A gripper's longest guide is a steel strip, 80 wide and 6 thick, that hangs 960 mm straight down from a foot at its top and then flares toward its back; when a housing leans on the lower end with 60 N, the strip alone would give way by 57 mm. This part stiffens the strip from behind so that it moves less than 30 mm. Screws for the plastic lining come through the strip 26 mm each side of its middle and must stay free, and 60 guides are made a year.

Metal on the strip's back works far from the bending axis, so a small bar goes a long way. A flat 20 x 5 raises the second moment of area from 1,440 to about 4,150 mm⁴. Joined to the strip right up to its upper end, the bar would hold the lower end to about 23 mm under 60 N. But the strip bends alone above the first weld. With that weld 100 from the bar's end, it would do so down to 140 below its top, and the lower end would move about 33 mm, 3 more than the limit. So the first weld is 30 from the bar's upper end, and the lower end moves about 27 mm.

Its half-width of 10 keeps well away from the screws at 26. The length of 900, starting 40 below the strip's top, ends 20 before the flare, so the bar lies flat and clear of the bend.

Nine 8 mm holes at a pitch of 105 take plug welds. These short welds put less heat into the thin strip than seams along both edges would. Bar and holes are cut together on the laser from S235, and the corners are rounded by 4.

The model, in CadQuery:

```python
"""Long rib. Stiffens the long guide; plug-welded to its back.

x runs down the guide from the rib's upper end, which lies 40 below the strip's top; z = 0 lies on the strip's back."""

import cadquery as cq

LONG_RIB = (900, 20, 5)
LONG_RIB_WELDS = range(30, 900, 105)  # above the first, the strip bends alone

length, w, t = LONG_RIB
result = (
    cq.Workplane("XY")
    .box(length, w, t, centered=(False, True, False))
    .edges("|Z")
    .fillet(4)
    .faces(">Z")
    .workplane(origin=(0, 0, 0))
    .pushPoints([(x, 0) for x in LONG_RIB_WELDS])
    .hole(8)
)
```
